Nineteen-inch equipment fills the lower front of a cabinet, between two posts that are 560 mm apart and 75 mm deep, and each side needs an upright for its M5 screws. The panels' rear faces lie 31 mm behind the posts' front faces, the screw rows are 47.5 mm from each post, and there are 15 units of 44.45 mm with screws at 6.35, 22.225 and 38.1 mm in each; the screws reach 7 mm behind a panel, and equipment bodies pass 67 mm from the post. A 14 kg computer stands on its own shelf, but in a hard stop at 1 g it pulls 140 N on four screws, two a side and 102 mm apart; 80 uprights are needed a year.

This is a steel angle, 666.75 mm long for the 15 units. One leg, 36 mm wide, lies on the post and is welded to it. The other stands 55 mm out behind the panels, which leaves 7.5 mm beyond the hole centres and 12 mm to the equipment.

The thread sets the thickness. In 5 mm an M5 screw has six turns, so the 45 holes are tapped directly and need no loose nuts. Strength is ample: 70 N at 42.5 mm from the post leg, over 100 mm of height, gives 70 x 42.5/(100 x 5²/6) = 7 MPa.

The blank is laser cut and bent, and the holes are drilled and tapped afterwards. Their distance from the post then doesn't depend on how exactly the bend came out.

The hole pattern is the same from either end, so one part turned end for end serves both sides. The threads are masked when the frame is powder coated.

CAD program (build123d, mm):

```python
"""Rack rail. x = 0 is the panels' rear face, 31 behind the post's front, which is +x; y = 0 is the post's inner face, and z = 0 the middle of the height."""

from functools import cache
from build123d import *

WIDTH = 710
POST = 75
SIDE_Y = WIDTH / 2
BAY_Y = SIDE_Y - POST
UNIT = 44.45
RACK_HOLES = 465
RACK_UNITS = 15
RACK_RAIL_T = 5
UNIT_HOLES = (6.35, 22.225, 38.1)
FRONT = (1, 0, 0)
UP = (0, 0, 1)
ADD, CUT = Mode.ADD, Mode.SUBTRACT
HERE = Location()


def at(point, way=UP, x=None):
    """The place at a point whose z axis looks that way."""
    return Plane(origin=point, x_dir=x, z_dir=way).location


def outline(points, plane=Plane.XY):
    """A sketch through (u, v) corners; (u, v, r) is rounded, and (u, v, -c) chamfered."""
    with BuildSketch(plane) as sketch:
        Polygon(*[point[:2] for point in points], align=None)
        for u, v, *size in points:
            if size and size[0]:
                (fillet if size[0] > 0 else chamfer)(sketch.vertices().sort_by_distance((u, v, 0))[0], abs(size[0]))
    return sketch.sketch


def beside(line, gap, radius=0):
    """The line that runs gap to the left of a line whose bends have that radius."""
    ways = [(Vector(b) - Vector(a)).normalized() for a, b in zip(line, line[1:])]
    points = []
    for point, a, b in zip(line, ways[:1] + ways, ways + ways[-1:]):
        spot, bend = Vector(point) + Vector(UP).cross(a + b) * (gap / (1 + a.dot(b))), a.cross(b).Z
        points.append((spot.X, spot.Y, radius - gap * (1 if bend > 0 else -1) if radius and abs(bend) > 1e-6 else 0))
    return points


def folded(line, t, inside=None):
    """The section of sheet along its middle line; the inside radius is one thickness unless given."""
    radius = (inside or t) + t / 2
    return beside(line, -t / 2, radius) + beside(line, t / 2, radius)[::-1]


def prism(points, start, end, plane=Plane.XY, mode=ADD):
    extrude(outline(points, plane.offset(start)), amount=end - start, dir=plane.z_dir, mode=mode)


def rod(d, z0, z1, places=(HERE,), mode=ADD):
    with Locations(*places), Locations((0, 0, (z0 + z1) / 2)):
        Cylinder(d / 2, z1 - z0, mode=mode)


def bore(d, z0, z1, places=(HERE,)):
    rod(d, z0, z1, places, CUT)


@cache
def make_rack_rail():
    high, t = RACK_UNITS * UNIT, RACK_RAIL_T
    with BuildPart() as rail:
        prism(folded([(-t / 2, 55), (-t / 2, t / 2), (-36, t / 2)], t), -high / 2, high / 2)
        bore(5, -t, 0, [at((0, BAY_Y - RACK_HOLES / 2, k * UNIT + z - high / 2), FRONT) for k in range(RACK_UNITS) for z in UNIT_HOLES])
    return rail.part


result = make_rack_rail()
```
